This beam carries the starboard front foot of a 250 kg boat engine and one side of a battery shelf. Ten a year.

Origin: crank line at the transom's outer face; x starboard, y forward, z up.

- Engine mount: foot 60 × 154 mm, centred at x 286, y 571.5, underside z −78.5; two 8 mm coach screws at y 509.5 and 633.5.
- Shelf: same level; 5 mm screws at y 1030 and 1460.
- Hull bottom below: z −304 at x 251, rising at 8° outboard.
- Transom's inner face: y 77 at z −78.5, further forward lower down, raked 16°.
- Bulkhead: y 1494.
- Shift actuator on the outboard side: 4 mm screws at y 558 and 742, z −115. Level switch inboard: y 828 and 892, z −250.

The mount presses with 6.7 kN in a slam. Bilge water must pass underneath or through, near y 250.

I make the bed as one long block, bonded to the hull bottom over its whole length, so it has no free span, and spreads a slam along the bottom. With the water bearing evenly along its 1.4 m, that bends it by about 6,700 × 1.4 / 8 = 1,200 N m, or 2.2 MPa in a section of 70 × 215 mm, which is little for plywood. Under the mount's foot the pressure is 6,700 / (60 × 154) = 0.7 MPa, which plywood bears easily, and it holds screws in its top and sides.

It is sawn from glued-up plywood. The width is 70 mm, 5 mm more than the foot on each side. The underside is bevelled to the 8° bottom, which makes the bed about 225 mm deep inboard and 215 outboard. The aft end is sawn to the transom's 16°.

Pilot holes are drilled beforehand: 5.6 mm, 50 deep, for the mount; 3.5 mm, 32 deep, for the shelf; 2.8 mm, 26 deep, in the sides. A 24 mm limber hole crosses at y 250, with its lower edge about 4 mm above the bottom on the outboard side.

The model, in OpenSCAD:

```openscad
/*
Starboard bed. Here x and z start at the middle of its top, which is at x 286, z -78.5 in the brief; y is the brief's.
*/

$fn = 96;
eps = 0.1;

SIDES = [1, -1];

RAKE = 16;  // the transom leans aft
PAD_HALF = 92;
BOTTOM_Z = -334;
DEADRISE = 8;
HULL_WALL = 8;

// Height of the flat bottom panel, outside or (with the wall) inside.
function bottom_z(x, wall = 0) =
    BOTTOM_Z + (abs(x) - PAD_HALF) * tan(DEADRISE) + wall / cos(DEADRISE);

HATCH_PITCH = 800;
FIRST_SEAM = -100;
CORE_T = 22;
TRANSOM_T = HULL_WALL + 2 * CORE_T;
BED_X = 286;  // the engine's mounts stand 572 apart
BED_W = 70;
BED_Z = -78.5;
FRONT_MOUNT_Y = 571.5;
MOUNT_HOLE = 62;
PLY = 12;
BAY_WALL = FIRST_SEAM + 2 * HATCH_PITCH - PLY / 2;
SHELF_Y = 1245;
SHELF_SCREW_Y = 215;

// Units on the bed's sides: y, z in the brief, half the distance between their feet
SHIFT_ACTUATOR = [650, -115, 92];  // outer face
LEVEL_SWITCH = [860, -250, 32];  // inner face
PILOT = 2.8;

SOLE_PILOT_DEPTH = 32;
SIDE_PILOT_DEPTH = 26;
BED_START = TRANSOM_T / cos(RAKE) - BED_Z * tan(RAKE);
BED_PILOTS = [
    for (side = SIDES) [FRONT_MOUNT_Y + side * MOUNT_HOLE, 5.6, 50],
    for (side = SIDES) [SHELF_Y + side * SHELF_SCREW_Y, 3.5, SOLE_PILOT_DEPTH]
];  // y, d, depth
LIMBER_D = 24;  // lets the bilge water through to the pumps
LIMBER_Y = 250;
LIMBER_Z = round(bottom_z(BED_X + BED_W / 2, HULL_WALL) + 16) - BED_Z;
BED_SIDE_PILOTS = [
    for (unit = [[-1, LEVEL_SWITCH], [1, SHIFT_ACTUATOR]], side = SIDES)
        [unit[0], unit[1][0] + side * unit[1][2], unit[1][1] - BED_Z]
];  // inner or outer face, y, z

// A strip about its top's middle, bevelled to lie on the bottom.
module beam_section(width, top) {
    polygon([
        [-width / 2, 0],
        for (x = [-width / 2, width / 2]) [x, bottom_z(BED_X + x, HULL_WALL) - top],
        [width / 2, 0]
    ]);
}

module along_y(y0, y1) {
    translate([0, y1, 0])
        rotate([90, 0, 0])
            linear_extrude(height = y1 - y0)
                children();
}

// Everything aft of the transom's inner face.
module transom_cut() {
    translate([0, BED_START, 0])
        rotate([RAKE, 0, 0])
            translate([-BED_W, -100, -300])
                cube([2 * BED_W, 100, 320]);
}

difference() {
    along_y(BED_START - 1, BAY_WALL)
        beam_section(BED_W, BED_Z);

    transom_cut();

    for (p = BED_PILOTS)
        translate([0, p[0], -p[2]])
            cylinder(d = p[1], h = p[2] + eps);

    translate([0, LIMBER_Y, LIMBER_Z])
        rotate([0, 90, 0])
            cylinder(d = LIMBER_D, h = BED_W + 2 * eps, center = true);

    for (p = BED_SIDE_PILOTS)
        translate([p[0] * BED_W / 2, p[1], p[2]])
            rotate([0, -90 * p[0], 0])
                translate([0, 0, -eps])
                    cylinder(d = PILOT, h = SIDE_PILOT_DEPTH + eps);
}
```
